Three joints of a robot arm each turn on a crossed roller bearing. The part asked for holds the bearing's outer ring in its housing and keeps the grease in.

All heights are from the housing's front face, which is Ø62.

- Outer ring: Ø41 outside, Ø33 inside, standing 0.05 mm proud of the face. The inner ring, up to Ø32, turns and must not be touched.
- A Ø30 hub turns in the middle.
- Shaft seal to be carried: 30 x 37 x 4 mm.
- Six M3 screws on a Ø56 circle; heads Ø5.5 and 3 mm high.
- The next link sweeps past 6 mm above the face.
- Tilting moment on the bearing: 16.6 N m at peak.
- 60 a year.

Everything here is round, so the cap is turned from 6061-T6 bar and then drilled.

The 6 mm of height has to hold both screw heads and seal. Under the heads the flange is 2 mm thick, which puts their tops at 5 mm. Inside them a Ø49.6 collar rises to the same 5 mm. That leaves 1 mm to the moving link and about 0.4 mm beside each head.

The seal is pressed into a Ø37 bore, 4 mm deep, and stops on a 1 mm shoulder. The shoulder's Ø35 opening clears the turning ring. Its underside presses on the outer ring over a 3 mm wide band, and the ring's 0.05 mm stand-out makes sure it is clamped.

Under peak tilt the worst screw carries 4 x 16.6 / (6 x 0.056) = 200 N, which an M3 takes easily.

The part in OpenSCAD (millimetres):

```openscad
// Large bearing cap.

$fn = 96;

clear = 3.4;         // clearance hole for the M3 screws
seal = [30, 37, 4];  // inner diameter, outer diameter, width

// axes 1 to 3
od = 62;
circle = 56;
screw = 3;
cap = 2;
collar = 5;

collar_d = circle - 1.9 * screw - 0.7;
edge = 0.3;
collar_edge = 0.5;
eps = 0.01;

// A turned body about z, with the seat of the seal open at the top.
module body() {
    rotate_extrude()
        polygon([
            [seal[1] / 2 - 1, 0],
            [od / 2 - edge, 0],
            [od / 2, edge],
            [od / 2, cap - edge],
            [od / 2 - edge, cap],
            [collar_d / 2, cap],
            [collar_d / 2, collar - collar_edge],
            [collar_d / 2 - collar_edge, collar],
            [seal[1] / 2 + edge, collar],
            [seal[1] / 2, collar - edge],
            [seal[1] / 2, collar - seal[2]],
            [seal[1] / 2 - 1, collar - seal[2]]
        ]);
}

module mount_holes() {
    for (k = [0 : 5])
        rotate([0, 0, k * 60])
            translate([circle / 2, 0, -eps])
                cylinder(d = clear, h = cap + 2 * eps);
}

difference() {
    body();
    mount_holes();
}
```
